Four of these hang a 123 g server fan on a plastic wall and keep its vibration out of the wall. They go in by hand, with no tool to hold them from behind.

Measured from the wall's front face along the mount's axis: a round seat, 12.4 mm across and 1.5 deep; then a 4.5 mm hole to 3.0, its front edge chamfered by 0.7. The fan's front flange lies from 5 to 9 and its rear flange ends at 43, both with 4.3 mm holes. Foam with a 3.5 mm hole follows to 46 and has to be centred on the fan. A cover closes the space at 52.2. The fan may move about 1 mm before it meets a stop. We use 240,000 a year.

Soft silicone carries the fan in shear: 0.30 N a mount on a 4.3 mm shank is only 0.02 MPa.

The mount is pulled through from the front and holds itself. A 12 mm head sits in the seat with 0.2 mm of room all round. A 6.5 mm collar springs out behind the wall and keeps the fan 2 mm off it. A 6 mm barb springs out behind the fan's front flange. The neck is 0.3 mm shorter than the wall it grips and the shank 0.4 mm shorter than the flange, so both stay taut.

A 3.2 mm tail runs on through the rear flange and centres the foam. It is moulded 30 mm longer to give fingers a hold, then trimmed 1 mm short of the cover.

Every section is round about one axis, so a transfer mould with many cavities can split along it. The silicone fills through the tail's tip, which is cut off anyway.

The part in CadQuery (millimetres):

```python
"""Fan mount. As trimmed, or as moulded with the length to pull on. Head and barb are drawn into what they press. z = 0 is the wall's front face."""

import cadquery as cq

DEPTH = 54
FRONT = 3
FAN_HOLE = 4.3
FAN_FLANGE = 4
HEAD_D = 12
HEAD_T = 1.8
NECK_D, COLLAR_D, COLLAR_T = 4.5, 6.5, 2
BARB_D, BARB_L, TAIL_D, MOUNT_LAND = 6, 2.4, 3.2, 0.4
SHANK_STRETCH = 0.4  # the shank is this much shorter than the fan's flange, and the neck 0.3 shorter than its seat
FAN_FLOAT = 1  # between a fan and its stops
FAN_Y = FRONT + COLLAR_T
COVER_T = 1.8
COVER_Y = DEPTH - COVER_T

pull = 0
radius = 0.4  # at the head's rim and the neck's root

barb, end = FAN_Y + FAN_FLANGE - SHANK_STRETCH, COVER_Y - FAN_FLOAT + pull
mount = (
    cq.Workplane("XZ")
    .moveTo(0, 0.3)
    .lineTo(0.6, 0)
    .lineTo(HEAD_D / 2 - radius, 0)
    .tangentArcPoint((radius, radius))
    .lineTo(HEAD_D / 2, HEAD_T)
    .lineTo(NECK_D / 2 + radius, HEAD_T)
    .tangentArcPoint((-radius, radius))
    .lineTo(NECK_D / 2, FRONT)
    .lineTo(COLLAR_D / 2, FRONT)
    .lineTo(COLLAR_D / 2, FRONT + MOUNT_LAND)
    .lineTo(BARB_D / 2 - 0.2, FAN_Y)
    .lineTo(FAN_HOLE / 2, FAN_Y)
    .lineTo(FAN_HOLE / 2, barb)
    .lineTo(BARB_D / 2, barb)
    .lineTo(BARB_D / 2, barb + MOUNT_LAND)
    .lineTo(TAIL_D / 2, barb + BARB_L)
    .lineTo(TAIL_D / 2, end)
    .lineTo(0, end)
    .close()
    .revolve(360, (0, 0, 0), (0, 1, 0))
)
if pull:
    mount = mount.edges(">Z").chamfer(2 * MOUNT_LAND)

result = mount
```
